- Upper half of a folding propeller's hub. It holds the top ends of the two blade bolts.
- Datum: the rotor's axis.
- Blade bolts: 7.97 mm shoulders, 40 mm to each side of the axis along y, free to be pushed through by hand.
- A 30 mm plastic washer lies under the plate at each bolt.
- Four M4 screws clamp the plate to the lower hub at x = ±13, y = ±10 mm.
- Each blade pulls outward with about 5.7 kN at full speed. The plate takes about 3.1 kN of this, and the lower hub the rest.
- Rain and dust; 4,300 rpm, so it must be symmetrical.
- 900 a year.

A pull of 3.1 kN on an 8 mm hole decides the thickness. In 4.76 mm plate the bolt presses with 3,100 / (8 x 4.76) = 81 MPa, and the metal beside the hole carries 27 MPa. 7075-T6 has ample reserve for a load that returns on every flight.

The arms of the plate are 32 mm wide with round ends, which covers the 30 mm washers. At that width the M4 holes would be less than 1 mm from the edge. A 46 mm round boss in the middle gives them over 4 mm, and 12 mm fillets lead it into the arms.

The plate is milled from flat stock, with both pivot holes bored in one setting: their spacing decides how evenly the blades sit, and so the balance. The outline is the same on both sides of the axis. A 10 mm hole passes through the middle.

The part in build123d (millimetres):

```python
"""Hub plate."""

from build123d import *

CLEAR = {3: 3.4, 4: 4.5, 5: 5.5}  # clearance holes by thread
PIVOT_Y = 40
PIVOT_D = 8
HUB_W = 32
HUB_BOSS_D = 46
HUB_BORE = 10
HUB_SCREW_X, HUB_SCREW_Y, HUB_PLATE_T = 13, 10, 4.76
BLADE_SWING = {-1: 5.5, 1: 1}  # the keys are the sides of the two pivots; the values, the blades' parking angles, aren't used here


def corners(x, y):
    return [(sx * x, sy * y) for sx in (1, -1) for sy in (1, -1)]


HUB_SCREWS = corners(HUB_SCREW_X, HUB_SCREW_Y)
PIVOTS = [(0, side * PIVOT_Y) for side in BLADE_SWING]


def hub_outline():
    with BuildSketch() as outline:
        SlotCenterToCenter(2 * PIVOT_Y, HUB_W, rotation=90)
        Circle(HUB_BOSS_D / 2)
        fillet([v for v in outline.vertices() if abs(abs(v.X) - HUB_W / 2) < 1e-4 and abs(v.Y) < PIVOT_Y / 2], 12)
    return outline.sketch


outline = hub_outline()
with BuildPart() as plate:
    extrude(outline, HUB_PLATE_T)
    Hole(HUB_BORE / 2)
    with Locations(*HUB_SCREWS):
        Hole(CLEAR[4] / 2)
    with Locations(*PIVOTS):
        Hole(PIVOT_D / 2)

result = plate.part
```
